- Closes a toy's battery case for good and holds its plug upright.
- Datum, mm: centre of the case; x across, y aft, z up from the case's rim, on which this part sits.
- Case: PA6, 22.55 x 37.55 at the rim, corners 2. A tab stands 0.7 high at the middle of each end wall, 0.7 deep, 8 wide in front and 12 behind.
- Plug: 4.6 x 3, with 0.9 cut corners on the front side and a flange 6.2 x 4.4 x 1 at its foot. Centred, tip at z 8.8. Pushed into its socket each time the battery is changed.
- Two 1.2 leads rise from the cell at y 14 and run forward to the plug. The cell's top may swell to z 0.
- Above: the socket's mouth at z 4.1, and stop ledges at z 0.7 over both ends, beyond y ±16.75.
- 200,000 a year, plus spares.

It is to be joined to a PA6 case for good, so it is PA6 too: the two can be welded by ultrasound, with no screws or glue on the rim. It is injection moulded, 0.7 mm thick.

A flat underside on the case's flat rim would give the ultrasound no edge to start on. So the lid has a lip under it for a shear joint, as PA6 sets too fast for a pointed bead to spread. The lip is 0.6 mm deep and 0.5 mm thick, follows the inside of the case's rim and is broken at the tabs. It is 0.2 mm a side too big for the case's mouth, so it melts its way in, and a 0.3 mm bevel on its lower outer edge centres it. It stays 0.25 mm clear of the cell's sides. Its foot is level with the top of a fresh cell, so a pouch that takes up all its 0.5 mm of play still fits under it. The outer 0.25 mm of so wide a pouch has no room to swell there, but a pouch swells most in the middle, which can still rise 0.6 mm to z 0. The case's 0.7 mm wall is thin for such a joint: the welding nest must back it from outside, and the weld must be tried on the first mouldings.

Notches at the ends fit the 8 and 12 mm tabs with 0.05 mm a side, so the plug can't end up reversed.

The leads need height that the flat plate lacks. A hollow ridge, 8 mm wide, covers them from the cell's rear end to the plug. It rises to z 2.9, which leaves 1.2 mm under the socket, and it ends 0.35 mm short of the rear stop ledge.

The plug comes in from below through a keyed hole with 0.05 mm a side. Its flange bears up against the ridge's roof, which takes the pull when the battery is unplugged. The hollow behind it can be filled with epoxy to take the push.

The model, in FreeCAD:

```python
"""Battery lid. Here the case's centre is at y = 84, and its rim at z = 17.9."""

import math

import FreeCAD as App
import Part
from FreeCAD import Vector

DRAFT = 0.6
CELL_W, CELL_L, CELL_T, CELL_Y = 20, 35, 7, 84
CELL_PLAY, CELL_SWELL = 0.5, 0.6  # on each side, for the pouch's tolerance, and over it
PACK_Z = 9.6
PACK_WALL = 0.7
PACK_R = 2
PACK_LEAD = 0.5
PACK_W, PACK_L = [size + 2 * (CELL_PLAY + PACK_WALL + 0.1) for size in (CELL_W, CELL_L)]
LID_Z = PACK_Z + PACK_WALL + CELL_T + CELL_SWELL
PACK_TOP, TAB_WIDTHS = LID_Z + PACK_WALL, (8, 12)  # a tab on each end wall sets the lid one way round, and stops the battery in its well
RIDGE_W, RIDGE_H, RIDGE_YS = 8, 2.2, (80.8, 100.4)  # it holds the plug, and covers the cell's leads
PLUG_W = 4.6
PLUG_T = 3
PLUG_KEY = 0.9
PLUG_PLAY = 0.1
WELD_H, WELD_T, WELD_MELT, WELD_LEAD = 0.6, 0.5, 0.2, 0.3  # the lip of the shear joint, as moulded: it overlaps the case's wall by the melt on each side


def rounded_rectangle(width, length, radius, y, z):
    """A level wire, centred on x = 0 and the given y."""
    dx, dy = width / 2 - radius, length / 2 - radius
    corners = [(dx, dy), (-dx, dy), (-dx, -dy), (dx, -dy)]
    arcs = [
        Part.makeCircle(radius, Vector(cx, y + cy, z), Vector(0, 0, 1), 90 * i, 90 * (i + 1))
        for i, (cx, cy) in enumerate(corners)
    ]
    edges = []
    for arc, following in zip(arcs, arcs[1:] + arcs[:1]):
        start = arc.valueAt(arc.LastParameter)
        end = following.valueAt(following.FirstParameter)
        edges += [arc, Part.LineSegment(start, end).toShape()]
    return Part.Wire(edges)


def edges_at(shape, z):
    """The level edges of a shape at height z."""
    return [e for e in shape.Edges if abs(e.CenterOfMass.z - z) < 0.001]


def drafted(plan, z, height, grow=0, angle=DRAFT):
    """A level plan raised by height, or lowered if that is negative, with sides that lean in by angle."""
    lean = abs(height) * math.tan(math.radians(angle))
    return Part.makeLoft([plan(z, grow), plan(z + height, grow - lean)], True, True)


def pack_plan(z, grow=0):
    """The battery case from above."""
    return rounded_rectangle(PACK_W + 2 * grow, PACK_L + 2 * grow, max(PACK_R + grow, 0.3), CELL_Y, z)


def plug_plan(z, grow=0):
    """The battery plug from above, with the two cut corners that polarise it."""
    x, y, key = PLUG_W / 2 + grow, PLUG_T / 2 + grow, PLUG_KEY + grow / 2
    points = [(x, y), (-x, y), (-x, key - y), (key - x, -y), (x - key, -y), (x, key - y), (x, y)]
    return Part.makePolygon([Vector(px, CELL_Y + py, z) for px, py in points])


def make_tabs(z, height, grow=0):
    tabs = []
    depth = 2 * (PACK_WALL + 0.1 + grow)
    for end, width in zip((-1, 1), TAB_WIDTHS):
        corner = Vector(-width / 2 - grow, CELL_Y + end * PACK_L / 2 - depth / 2, z)
        tabs.append(Part.makeBox(width + 2 * grow, depth, height, corner))
    return Part.makeCompound(tabs)


def ridge_plan(z, grow=0):
    return rounded_rectangle(
        RIDGE_W + 2 * grow, RIDGE_YS[1] - RIDGE_YS[0] + 2 * grow, 1.3 + grow, sum(RIDGE_YS) / 2, z
    )


def ridge_hollow():
    return drafted(ridge_plan, LID_Z, RIDGE_H, -PACK_WALL)


def weld_lip():
    """The lip under the lid, which melts its way into the case's mouth. It is broken at the tabs."""
    mouth = -PACK_WALL - 0.05
    lip = drafted(pack_plan, LID_Z, -WELD_H, mouth + WELD_MELT)
    lip = lip.makeChamfer(WELD_LEAD, edges_at(lip, LID_Z - WELD_H))
    lip = lip.cut(drafted(pack_plan, LID_Z, -WELD_H, mouth + WELD_MELT - WELD_T, -DRAFT))
    return lip.cut(make_tabs(LID_Z - WELD_H, WELD_H, 0.3))


def make_battery_lid():
    lid = Part.Face(pack_plan(LID_Z, -0.03)).extrude(Vector(0, 0, PACK_WALL))
    lid = lid.makeChamfer(PACK_LEAD, edges_at(lid, PACK_TOP))
    lid = lid.cut(make_tabs(LID_Z, PACK_WALL, 0.05))
    lid = lid.fuse(drafted(ridge_plan, PACK_TOP, RIDGE_H)).removeSplitter()
    lid = lid.makeFillet(0.6, edges_at(lid, PACK_TOP + RIDGE_H))
    lid = lid.cut(ridge_hollow())
    plug = Part.Face(plug_plan(LID_Z + RIDGE_H, PLUG_PLAY / 2)).extrude(Vector(0, 0, PACK_WALL))
    lid = lid.cut(plug)
    return lid.fuse(weld_lip()).removeSplitter()


result = make_battery_lid()
Part.show(result)
```
